We need 5,000 collars a year that push the disposable tip off a hand pipette. A tip takes 15 N and comes free after about 0.6 mm; the stroke is 4 mm toward the tip.

Stations are in mm toward the tip, at rest, from the underside of the pusher's flange. That flange is 19.2 mm across, with an 18 x 1 male thread below it from 0 to 6. A fixed ring, 21.6 mm inside, surrounds the collar down to 7.2.

Fixed parts stand inside: 15.2 mm across down to 18.5, 12.9 down to 30.5, then a taper from 9.3 there through 7.6 at 57.7 to 3.66 at 102.7, and on at 0.07 per mm. The seated tip's rim is at 105.7, 4.5 to 6 mm across.

Users unscrew the collar by hand, wipe it with 70% ethanol and steam it at 121 °C for 20 minutes.

The smallest tip rim is 4.5 mm across, and the cone at the collar's end 3.6 mm. A 4.0 mm end bore clears the cone by 0.2 mm a side and overlaps that rim by 0.25 mm when centred. The contact sees 15 N / 3.3 mm² = 4.5 MPa, which polypropylene carries; an off-centre push is to be tested. The end stands 1.5 mm above the rim, so the tip is moved 2.5 mm.

Polypropylene also stands ethanol and steam, and is injection moulded. Behind the thread the bore starts at 16.8 mm, under the crests, and only narrows, so one unscrewing core forms it. The open end lets that long core be held at both ends. Two notches in the rim stop the collar turning with it.

The pusher's flange bears on the rim, so the thread is spared the push. The top 7.2 mm sits inside the ring, and the stroke opens no gap.

The model, in build123d:

```python
"""Ejector collar."""

import math
from build123d import *

SLEEVE_X = 147.3
SLEEVE_THREAD = 18
SLEEVE_END = 251.5
BULB = [(10.5, 154.5), (10.2, 165.5), (9.5, 174), (7.8, 182), (5.4, 190.5)]
CUT = Mode.SUBTRACT


def level(z):
    return Plane.XY.offset(z)


def blocks(places, length, width, z0, z1, taper=0, mode=Mode.ADD):
    """Ribs or pockets of length x width at z0, which narrow by taper toward z1."""
    with BuildSketch(level(z0)) as rectangles:
        with Locations(*places):
            Rectangle(length, width)
    return extrude(rectangles.sketch, abs(z1 - z0), dir=(0, 0, math.copysign(1, z1 - z0)), taper=taper, mode=mode)


def sleeve_bore():
    """Behind the thread it is narrower than the thread's crests, so that the core can leave."""
    r = SLEEVE_THREAD / 2
    return [(r, SLEEVE_X), (r, SLEEVE_X + 6.5), (r - 0.6, SLEEVE_X + 7), (r - 0.75, BULB[1][1]), (7.7, BULB[2][1]), (6.4, BULB[3][1]), (4.55, BULB[4][1]), (2, SLEEVE_END)]


def sleeve_notches():
    """Dogs of the mould hold the collar here while its core unscrews."""
    return blocks([(-10.7, 0), (10.7, 0)], 2, 3, 0, 1, taper=3, mode=Mode.PRIVATE)


bore = [(r, x - SLEEVE_X) for r, x in sleeve_bore()]
bulb = [(r, x - SLEEVE_X) for r, x in BULB]
with BuildPart() as part:
    with BuildSketch(Plane.XZ) as wall:
        with BuildLine():
            Polyline(bore[2], bore[1], bore[0], (bulb[0][0] + 0.08, 0), bulb[0])
            Spline(bulb, tangents=[(-0.02, 1), (-0.3, 1)])
            Polyline(bulb[-1], (2.8, bore[-1][1]), bore[-1], bore[-2])
            Spline(bore[2:-1], tangents=[(-0.012, 1), (-0.23, 1)])
        make_face()
        fillet(wall.vertices().group_by(Axis.Y)[-1].sort_by(Axis.X)[-1], 0.4)
    revolve(axis=Axis.Z)
    add(sleeve_notches(), mode=CUT)

result = part.part
```
